We need a rim for the driven wheels of an indoor robot, 300 a year. It carries a bonded polyurethane tyre of 150 mm bore and 40 mm width.

Datum is the end face of the ring that the rim is clamped against, with outward positive. That ring is 26 mm in diameter. The tyre's middle must be at +4 mm. The axle is 20 mm in diameter and ends at +19 mm. Its 6 x 6 x 14 mm key has round ends, is centred at +9 mm and stands 2.5 mm proud. A 32 mm washer-like cap, drawn up by a screw in the axle's end, clamps the rim. The bearing housing is 54 mm in diameter and ends at -3 mm, so it reaches inside the tyre's width.

Worst loads are 360 N on the wheel, when the robot rests on its two driven wheels alone, and 10 N m of torque. Floors are mopped.

The bearing housing reaches 13 mm inside the tyre's inner edge, so the rim has to be a dish with its web set outward of the housing. The web starts at the clamping face, 3 mm clear of the housing, and is 6 mm thick.

Every main surface is round, so I turn it from 6061-T6, which stands mop water without a coating. The tyre seat is 149.9 mm, leaving a thin gap for the adhesive, on a ring 5 to 6 mm thick.

The hub is 20 mm long. That is 1 mm past the axle's end, so the cap clamps the rim and not the axle. It is 42 mm in diameter, which supports the 32 mm cap and leaves 8 mm over the broached keyway. At 10 N m the key pushes with 1000 N on about 20 mm², or 50 MPa, well within the alloy.

The outer dish is milled out, and six 24 mm holes lighten the web.

CAD program (FreeCAD, mm):

```python
"""Wheel rim. z points outward from the tyre's middle, so the ring's end face, the datum, is at z = -4."""

import FreeCAD as App
import Part
from FreeCAD import Vector

WHEEL_W, TRACK, RIM_D, RIM_WALL, RIM_WEB, HUB_D = 40, 420, 150, 5, 6, 42
RIM_HOLES, RIM_HOLE_D, RIM_HOLE_R = 6, 24, 46
BEARING_BORE = 20
HUB_ENDS = (206, 226)
WHEEL_KEY = (6, 14, 3.5, 215)
LEAD = 0.5


def turn(profile):
    """Revolves a closed profile of (diameter, z) about z."""
    points = [Vector(d / 2, 0, z) for d, z in profile]
    section = Part.Face(Part.makePolygon(points + points[:1]))
    return section.revolve(Vector(0, 0, 0), Vector(0, 0, 1), 360)


def rim_profile():
    half, hub = WHEEL_W / 2, [y - TRACK / 2 for y in HUB_ENDS]
    inside, seat = RIM_D - 2 * RIM_WALL, RIM_D - 0.1
    return [(BEARING_BORE + 1, hub[0]), (inside, hub[0]), (inside, -half), (seat - 2, -half), (seat, 1 - half), (seat, half - 1), (seat - 2, half),
            (inside, half), (inside, hub[1]), (BEARING_BORE, hub[1]), (BEARING_BORE, hub[0] + LEAD)]


def keyway(bore_d, key):
    """Width of a hub's keyway, and how far its floor is from the axis."""
    return key[0], bore_d / 2 + key[0] - key[2] + 0.3


width, floor = keyway(BEARING_BORE, WHEEL_KEY)
part = turn(rim_profile())

web_top = Vector(0, 0, HUB_ENDS[0] - TRACK / 2 + RIM_WEB)
recess = Part.makeCylinder(RIM_D / 2 - RIM_WALL - 1, WHEEL_W, web_top)
recess = recess.cut(Part.makeCylinder(HUB_D / 2, WHEEL_W, web_top))
part = part.cut(recess)

hole = Part.makeCylinder(RIM_HOLE_D / 2, 2 * WHEEL_W, Vector(RIM_HOLE_R, 0, -WHEEL_W))
for i in range(RIM_HOLES):
    part = part.cut(hole.rotated(Vector(0, 0, 0), Vector(0, 0, 1), i * 360 / RIM_HOLES))

part = part.cut(Part.makeBox(floor, width, 2 * WHEEL_W, Vector(0, -width / 2, -WHEEL_W)))

result = part
Part.show(result)
```
